Two flat steel levers cross face to face in a pair of hand pliers and need a permanent pivot.

Interfaces, on the pivot's axis, starting from the plane where the levers touch:
- Front lever: 3.2 mm thick, within 0.08 mm; hole 6.0 mm, countersunk to 6.8 mm at its outer face. It must swing freely by hand through 65 degrees.
- Rear lever: 3.2 mm thick; hole 4.5 mm. The pivot stays fixed in this one.

Demands:
- A hard squeeze loads the pivot sideways with up to 920 N.
- The front lever must never bind, and should shake as little as that allows.
- Nothing may work loose or need adjusting.
- It meets water and road dirt, with an occasional drop of oil.
- 5,000 a year, at low cost.

One lever has to turn and the other has to stay fixed, so the rivet is stepped. The front lever runs on a shoulder of 5.85 mm, with 0.15 mm of play in its hole. The 4.5 mm tail passes through the rear lever and is spun over to a 7.5 mm head, which clamps that lever against the shoulder.

The shoulder's length sets the end play, whatever the force of setting. It is 3.4 mm against a 3.2 mm plate, so 0.2 mm is left. Tolerances spread this from 0.05 to 0.35 mm: never tight, sometimes loose.

In the tail, 920 N on 15.9 mm² is 58 MPa of shear, which soft C10C carries, and soft steel spins over well. The rivet is cold headed from wire as thin as the tail. Shoulder and head take over three wire diameters of upset, hence two blows. A 0.4 mm radius under the 10 mm head fits within the countersink. Nickel plating resists the wet.

The part in CadQuery (millimetres):

```python
"""Rivet. As set. The origin is where the shoulder seats on the rear lever; the head lies toward +z."""

import math

import cadquery as cq

T = 3.2  # thickness of each lever, which is cold-rolled strip hardened to 46 HRC
HEAD_D, HEAD_H, HEAD_RIM = 10, 2.4, 0.7
PIVOT_D, PIVOT_PLAY, END_PLAY = 6, 0.15, 0.2
TAIL_D, TAIL_HEAD_D, TAIL_HEAD_H = 4.5, 7.5, 1.8
UNDER_HEAD_R = 0.4
SHOULDER_D, SHOULDER_L = PIVOT_D - PIVOT_PLAY, T + END_PLAY


def dome_middle(d, base, height):
    """Middle of the arc of a rivet head that stands on z = base; a negative height points down."""
    rise = abs(height) - HEAD_RIM
    radius = ((d / 2) ** 2 + rise**2) / (2 * rise)
    angle = math.asin(d / 2 / radius) / 2
    drop = radius * (1 - math.cos(angle))
    return radius * math.sin(angle), base + height - math.copysign(drop, height)


result = (
    cq.Workplane("XZ")
    .moveTo(0, -T - TAIL_HEAD_H)
    .threePointArc(dome_middle(TAIL_HEAD_D, -T, -TAIL_HEAD_H), (TAIL_HEAD_D / 2, -T - HEAD_RIM))
    .lineTo(TAIL_HEAD_D / 2, -T)
    .lineTo(TAIL_D / 2, -T)
    .lineTo(TAIL_D / 2, 0)
    .lineTo(SHOULDER_D / 2, 0)
    .lineTo(SHOULDER_D / 2, SHOULDER_L - UNDER_HEAD_R)
    .tangentArcPoint((UNDER_HEAD_R, UNDER_HEAD_R))
    .lineTo(HEAD_D / 2, SHOULDER_L)
    .lineTo(HEAD_D / 2, SHOULDER_L + HEAD_RIM)
    .threePointArc(dome_middle(HEAD_D, SHOULDER_L, HEAD_H), (0, SHOULDER_L + HEAD_H))
    .close()
    .revolve(360, (0, 0, 0), (0, 1, 0))
)
```
